A mobile robot charges through two bare metal strips at its rear, at 29.4 V and 4 A. This part holds them and insulates them from each other. It sits inside the plastic rear shell.

Datum: the faces of two screw bosses on the shell's inside, 116 mm apart and level; the middle between them is the centre. The bosses take 2.9 mm tapping screws. The strips are 96 × 12 × 2 mm with round ends, lying level, 13 mm above and below the centre. Their backs must stand 9.5 mm outward of the datum. Each has two M3 studs, 60 mm apart, pointing inward, with nuts and one ring terminal, 6.5 mm across, to be fitted from inside.

The strips show through two openings in the shell, about 100.7 × 16.7 mm with round ends. A dock pushes on the strips with up to 6 N in all. The part must not feed a fire.

Yearly need: 3,000.

Two raised platforms on a common flange bring the strips out to the shell's openings. V0 ABS insulates and resists flame, and moulding forms both platforms in one piece, so the strips' spacing can't drift.

Each platform rises 9.5 mm and is 99.4 × 15.4 mm at its top. It leaves about 0.6 mm to the opening all round and shows a 1.7 mm rim round the strip. Between the strips there are 14 mm of clear distance.

From behind, each platform is hollow, with a 2.5 mm roof and walls of about 2 mm. That keeps the thickness even, and the 11.4 mm wide pocket takes the nuts and the ring terminals. The studs pass 3.4 mm holes.

The flange is 130 × 48 mm and 2.5 mm thick, with two 3.3 mm holes on the bosses. At 6 N it is hardly loaded. All walls have 1° of draft along one pull, so the mould needs no slide.

CAD program (CadQuery, mm):

```python
"""Strip carrier. Insulates the two charging strips. Z points out of the robot."""

import math
import cadquery as cq

SIDES = (-1, 1)
DRAFT = 1
STRIP_ZS = (61, 87)
STRIP_L = 96
STRIP_W = 12
STRIP_Y = -221.5
STUD_PITCH = 60
CARRIER_Y, CARRIER_PITCH = -212, 116
CARRIER_Z = sum(STRIP_ZS) / 2


def pad(point, width, height, radius, length, draft=DRAFT):
    """A rounded block that starts at the point and widens along length."""
    grow = abs(length) * math.tan(math.radians(draft))
    start = cq.Sketch().rect(width, height).vertices().fillet(radius)
    end = cq.Sketch().rect(width + 2 * grow, height + 2 * grow).vertices().fillet(radius + grow)
    return (
        cq.Workplane("XY", origin=point)
        .placeSketch(start, end.moved(cq.Location(cq.Vector(0, 0, length))))
        .loft(ruled=True)
    )


rise, rows = CARRIER_Y - STRIP_Y, [z - CARRIER_Z for z in STRIP_ZS]

carrier = pad((0, 0, -2.5), CARRIER_PITCH + 14, 48, 4, 2.5, -DRAFT)
for y in rows:
    carrier = carrier.union(pad((0, y, rise), STRIP_L + 3.4, STRIP_W + 3.4, STRIP_W / 2 + 1.5, -rise - 1))
for y in rows:
    carrier = carrier.cut(pad((0, y, rise - 2.5), STRIP_L - 1, STRIP_W - 0.6, STRIP_W / 2 - 0.8, -rise - 1))

carrier = (
    carrier.copyWorkplane(cq.Workplane("XY", origin=(0, 0, rise)))
    .pushPoints([(s * STUD_PITCH / 2, y) for y in rows for s in SIDES])
    .hole(3.4, 3)
    .copyWorkplane(cq.Workplane("XY"))
    .pushPoints([(s * CARRIER_PITCH / 2, 0) for s in SIDES])
    .hole(3.3, 3)
)

result = carrier
```
